This is the upright passage between a vacuum valve and the flange by which it hangs under a baseplate.

Datum: the axis of the valve's body, a level 304 cylinder of 244 outside diameter with a port of 197 in its top. The flange is also 304, with a bore of 197, and its underside lies 171 above that axis. Its bolts stand on a circle of 230, with heads 13 across flats below the flange that need a spanner.

The passage must not narrow the port. Everything below hangs on it: 1200 N, and 230 N m of bending, as the pumps are to one side. Outside is the atmosphere, inside 5e-8 mbar. Both joints are permanent and tight. 25 machines a year.

Joining two 304 parts for high vacuum calls for welds, so the neck is 304 tube. I take 203 x 3: its bore is 197, level with port and flange, with no step to trap dirt or slow the gas.

The top is sawn square and butts on the flange. The foot is milled to a saddle of 244 diameter, so that it sits on the valve's body all round with a close gap for welding. The wall is therefore 49 high where it meets the top of the body, and about 103 at the sides.

Three millimetres is plenty. The weight adds 0.6 MPa and the bending about 2.4, and the atmosphere 0.1 × 101.5 / 3 = 3.4 MPa round the tube. A thicker wall would only eat into the 6 mm left beside the bolt heads.

The model, in CadQuery:

```python
"""Valve neck."""

import cadquery as cq

CAB_H = 965
SKIN = 2
FRAME_TOP = CAB_H - SKIN
PORT_D = 197
NECK_D = 203
NECK_FLANGE_T = 12
VALVE_Z = 780
VESSEL_D = 244

outside = NECK_D
bore = PORT_D
reach = FRAME_TOP - NECK_FLANGE_T - VALVE_Z

vessel = cq.Workplane("YZ").circle(VESSEL_D / 2).extrude(outside, both=True)

result = (
    cq.Workplane("XY")
    .circle(outside / 2)
    .circle(bore / 2)
    .extrude(reach)
    .cut(vessel)
)
```
